This lever locks a centrifuge's lid; seen from the front, with x right and z up from its pivot, it swings 15° on a 4.94 mm journal in front of a steel plate, between 12 mm faces 2.2 mm apart, with like journals at (13.65, 6.5) and (-8, -29) to stop and guide it. The lid's striker, 3.8 mm wide, comes down at x 0 and must push it aside, then be held by a crossbar whose top is 14.3 mm above the pivot, against 150 N upward. A solenoid pulls down with 10 N on a 2 mm pin at (25, 0), a spring pushes that pin back up, a 3 mm emergency pin pushed straight back at (0, -13) must also free the lid, and a switch lever at (-18, -26) is pressed only when the catch is home; 2,000 a year.

All the jobs lie in one plane except the emergency pin's, so this is a laser-cut lever of 2 mm stainless 304 with one bend. The pivot's hole is cut small and reamed to 5 mm, because it has only 0.06 mm of play on the journal and a laser holds about 0.1 mm.

The hook's lip reaches 0.8 mm past the striker's centre, for 2.7 mm of overlap, and sits 0.2 mm above the crossbar. At 150 N its root, 3.5 mm deep, bends at 150 x 2.8/4.08 = 103 MPa. A 45° slope on top lets the falling striker push the hook aside.

The solenoid's arm and the hook form an inner corner round the upper journal. The arm meets it at home, the hook's back at 15°, so one journal makes both stops. The pin's hole is a slot, because the arm swings in an arc while the plunger runs straight.

Below the pivot a tab is bent forward by 65°. The emergency pin slides along it and drives it left, which swings the hook right, off the striker. A toe runs out to the switch and is kept flat between the 12 mm faces at the lower journal.

The model, in OpenSCAD:

```openscad
// Catch. A hook over the striker's bar, an arm for the solenoid, a ramp for the emergency pin and a toe for the switch.
// x runs right, y up and z toward the user. The pivot is at [0, 154], so y less 154 is the brief's z.

$fn = 96;

SHEET = 2;
BEND_R = 2;
PIVOT = [0, 154];
LINK = [25, 154];
EYE_X = LINK[0] + 0.5;
EYE_R = 4;
CATCH_EDGE = [[13, 150], [EYE_X, 150], [EYE_X, 158], [9, 158], [9, 169], [6, 172], [2, 172], [-0.8, 169.2],
              [-0.8, 168.5], [2.8, 168.5], [2.8, 160], [-2, 160], [-5, 157], [-5, 151], [-2, 148], [7.5, 148], [7.5, 146]];
CATCH_TOE = [[7.5, 135], [7.5, 133], [-19, 133], [-20, 132], [-20, 129], [-18, 128], [-16, 129.5], [-11, 129.5],
             [-6, 127.6], [0, 127], [6, 127.6], [13, 134]];
RAMP_X = 5.5;
RAMP_Z = [135, 146];
RAMP_L = 14.5;
RAMP_ANGLE = 65;
JOURNAL_D = 5;
eps = 0.01;

module holes(spots, d) {
    for (p = spots)
        translate(p) circle(d = d);
}

function arc(r, from, to, steps = 24) =
    [for (i = [0 : steps])
        let (a = from + (to - from) * i / steps)
        [r * cos(a), BEND_R + SHEET + r * sin(a)]];

// A bend and its leg. The origin is the middle of the sheet's lower edge, x runs on and z is the side it folds to.
module flange(width, length, angle = 90) {
    root = 1;  // runs back into the sheet
    outer = arc(BEND_R + SHEET, -90, angle - 90);
    inner = arc(BEND_R, angle - 90, -90);
    run = length * [cos(angle), sin(angle)];
    rotate([90, 0, 0])
        linear_extrude(width, center = true)
            polygon(concat(
                [[-root, 0]],
                outer,
                [outer[len(outer) - 1] + run, inner[0] + run],
                inner,
                [[-root, SHEET]]
            ));
}

module slot_overall(length, height) {
    hull()
        for (s = [-1, 1])
            translate([s * (length - height) / 2, 0]) circle(d = height);
}

module catch_plan() {
    difference() {
        union() {
            polygon(concat([[RAMP_X, RAMP_Z[0]]], CATCH_TOE, CATCH_EDGE, [[RAMP_X, RAMP_Z[1]]]));
            translate([EYE_X, LINK[1]]) circle(EYE_R);
        }
        translate([EYE_X, LINK[1]]) slot_overall(3.8, 2.3);
    }
}

module catch() {
    difference() {
        union() {
            linear_extrude(SHEET) catch_plan();
            translate([RAMP_X, (RAMP_Z[0] + RAMP_Z[1]) / 2, 0])
                rotate([0, 0, 180])
                    flange(RAMP_Z[1] - RAMP_Z[0], RAMP_L, RAMP_ANGLE);
        }
        translate([0, 0, -eps])
            linear_extrude(SHEET + 2 * eps) holes([PIVOT], JOURNAL_D);
    }
}

catch();
```
